This is the last gear of a robot vacuum's wheel drive, and the wheel sits on it. Heights count from the gear case's base and grow away from the wheel.

- Pinion: nylon, 12 teeth, module 0.8, profile shift +0.4, 20.8 mm away, at heights 7.1 to 12.7. Reduction is 3.33.
- Beside the axle, at heights 4.3 to 7.1, turns the pinion's wheel, radius 16.1.
- Bearings: a ball bearing 8 x 16 x 5 mm at heights -4 to 1, and a plain 6.6 mm hole in the cover at 12.8 to 14.6.
- The case leaves a radius of 17.2 for the teeth.
- Wheel hub: an 8 mm bore with two flats 6.1 apart, from -4 to -11. A 2.9 x 9.5 mm screw comes through its 2 mm web.
- Loads: 0.85 N m at stall; 30 N across the axle at height -9.8.
- 600,000 a year, two per robot.

If gear and axle were separate, their joint would have to carry 0.85 N m. I mould them as one piece in acetal, which runs well on the nylon pinion and in the plain hole.

The gear has 40 teeth of module 0.8 with a shift of -0.4, 5 mm wide. The neck under it is 8.8 mm thick and passes the neighbouring wheel with 0.3 mm to spare. The bearing's seat measures 8.08 mm, for a press fit. The outer journal is 6.4 mm.

Two flats, 6 mm apart and 7 mm long, drive the hub, so the screw only holds it on. At the bearing's edge the wheel's 30 N bends the flattened part with 30 x 5.8 = 174 N mm. Its second moment is about 115 mm⁴, which gives under 5 MPa.

A 3.8 mm hole from the outer end keeps the middle from sinking. 2 mm of plastic separate it from the screw's hole.

CAD program (CadQuery, mm):

```python
"""Axle gear."""

from math import acos, cos, degrees, pi, radians, sin, tan
import cadquery as cq

THIN = 1.8
DRAFT = 0.6
LEAD = 0.3  # lead-in chamfer
PILOT = 2.3
WHEEL_MID = -9.8
WHEEL_STAGES = [(0.5, 12, 56), (0.7, 12, 45), (0.8, 12, 40)]  # module, pinion, wheel
SHIFT = 0.4
ARM_DEPTH = 12.8
LAYERS = [(2.2, 4), (4.3, 7.1), (7.4, 12.4)]
BEARING = (4, 8, 5)  # ball bearing 688: bore radius, outer radius, width


def polar(r, angle):
    return r * cos(radians(angle)), r * sin(radians(angle))


def post(d, z0, z1, draft=DRAFT):
    """A boss or a core pin of diameter d at z0."""
    return cq.Workplane("XY", origin=(0, 0, z0)).circle(d / 2).extrude(z1 - z0, taper=draft)


def pin(d, z0, z1):
    return post(d, z0, z1, 0)


def pilot(d, mouth, end):
    """The cored hole of a thread-forming screw, with a lead-in at its mouth."""
    r = (d + 0.08) / 2
    way = 1 if end > mouth else -1
    return (
        cq.Workplane("XZ")
        .polyline([
            (0, mouth),
            (r + LEAD, mouth),
            (r, mouth + way * LEAD),
            (r - abs(end - mouth) * tan(radians(0.55)), end),
            (0, end),
        ])
        .close()
        .revolve(360, (0, 0), (0, 1))
    )


def teeth(module, count, shift, z0, z1):
    """Involute spur teeth of 20 degrees with backlash; one tooth lies on +x."""
    alpha, pitch_r = radians(20), module * count / 2
    base_r, tip_r, root_r = pitch_r * cos(alpha), pitch_r + module * (0.9 + shift), pitch_r - module * (1.25 - shift)
    start_r = max(base_r, root_r)

    def half(r):
        roll = acos(min(base_r / r, 1))
        return degrees((pi / 2 + 2 * shift * tan(alpha) - 0.09) / count + tan(alpha) - alpha - tan(roll) + roll)

    middle_r = (2 * start_r + tip_r) / 3
    profile = cq.Workplane("XY", origin=(0, 0, z0)).moveTo(*polar(root_r, -half(start_r)))
    for k in range(count):
        mid = 360 * k / count
        if k > 0:
            profile = profile.lineTo(*polar(root_r, mid - half(start_r)))
        if root_r < start_r:
            profile = profile.lineTo(*polar(start_r, mid - half(start_r)))
        profile = (
            profile
            .threePointArc(polar(middle_r, mid - half(middle_r)), polar(tip_r, mid - half(tip_r)))
            .lineTo(*polar(tip_r, mid + half(tip_r)))
            .threePointArc(polar(middle_r, mid + half(middle_r)), polar(start_r, mid + half(start_r)))
        )
        if root_r < start_r:
            profile = profile.lineTo(*polar(root_r, mid + half(start_r)))
    return profile.close().extrude(z1 - z0)


seat = 1 - BEARING[2]
shaft_end = WHEEL_MID - 1.2

# round shaft end with two flats, all drafted
axle_flats = post(2 * BEARING[0], seat, shaft_end).intersect(
    cq.Workplane("XY", origin=(0, 0, seat)).rect(20, 6).extrude(shaft_end - seat, taper=DRAFT)
)

result = (
    teeth(WHEEL_STAGES[2][0], WHEEL_STAGES[2][2], -SHIFT, *LAYERS[2])
    .union(post(8.8, LAYERS[2][0], 1))
    .union(pin(9, LAYERS[2][1], ARM_DEPTH - 0.15))
    .union(pin(6.4, LAYERS[2][1], ARM_DEPTH + THIN))
    .union(pin(2 * BEARING[0] + 0.08, seat, 1))
    .union(axle_flats)
    .cut(pilot(PILOT, shaft_end, -1.5))
    .cut(post(3.8, ARM_DEPTH + THIN, 0.5))
)
```
